On a slope mower that works across banks of 45 degrees, two 6 kg batteries stand end to end on the 2 mm steel floor of a closed box and must not slide sideways, so one stop is needed at each outer end of the row, 1,000 a year. Each battery is 77 mm deep and 167 mm high; taking the battery's end face at floor level as datum, the nearer side wall of the box stands 8.5 mm away. The lower stop holds both batteries, 83 N at rest and perhaps five times that over bumps, and a strap over each battery keeps it down.

With 8.5 mm between battery and wall there is no room for an angle's foot, so the stop is a flat plate on edge, welded to the floor. Cut by laser from 4 mm S235, it leaves 4.5 mm to the wall.

It is 10 mm high, enough to catch the case near its stiff bottom while the strap prevents tipping. The foot is 50 mm long, within the battery's 77 mm depth, and spreads the load over the thin floor.

If a bump puts 415 N on the very top edge, the foot sees 415 × 10 = 4.2 N m. On 50 × 4 mm that is 31 MPa, about an eighth of yield. The floor is weaker, and sets the height: between the stop and the near wall it takes almost all of that moment, and on 50 × 2 mm that is 125 MPa, under the 140 MPa that its DC01 sheet can be counted on for. A stop 24 mm high would bring 10 N m and 299 MPa, while DC01 yields at 280 MPa at most, so such a bump would bend the floor. At 10 mm the plate still reaches well above the case's 3 mm bottom radius. The top narrows to 36 mm with 4 mm corners, so that no sharp point is left for hands or case. This gives no lead across the plate's thickness, so a battery being lowered in must be guided past the top edge. It is tumbled, then coated with the frame.

The part in OpenSCAD (millimetres):

```openscad
// Battery stop. x runs along the foot, z up; the origin is at floor level in the middle of the foot and of its thickness, 2 mm from the battery's end face.

$fn = 96;

PLATE = 4;
FOOT = 50;
TOP = 36;     // between the sharp corners, before rounding
HEIGHT = 10;  // low, to spare the thin floor
ROUND = 4;

module outline() {
    lean = atan2((FOOT - TOP) / 2, HEIGHT);  // of the ends, from upright
    x = TOP / 2 - ROUND * tan((90 - lean) / 2);
    steps = $fn / 4;
    corner = [for (i = [0:steps])
        let (a = lean + (90 - lean) * i / steps)
        [x + ROUND * cos(a), HEIGHT - ROUND + ROUND * sin(a)]];

    polygon(concat(
        [[-FOOT / 2, 0], [FOOT / 2, 0]],
        corner,
        [for (i = [steps:-1:0]) [-corner[i][0], corner[i][1]]]
    ));
}

rotate([90, 0, 0])
    linear_extrude(PLATE, center = true)
        outline();
```
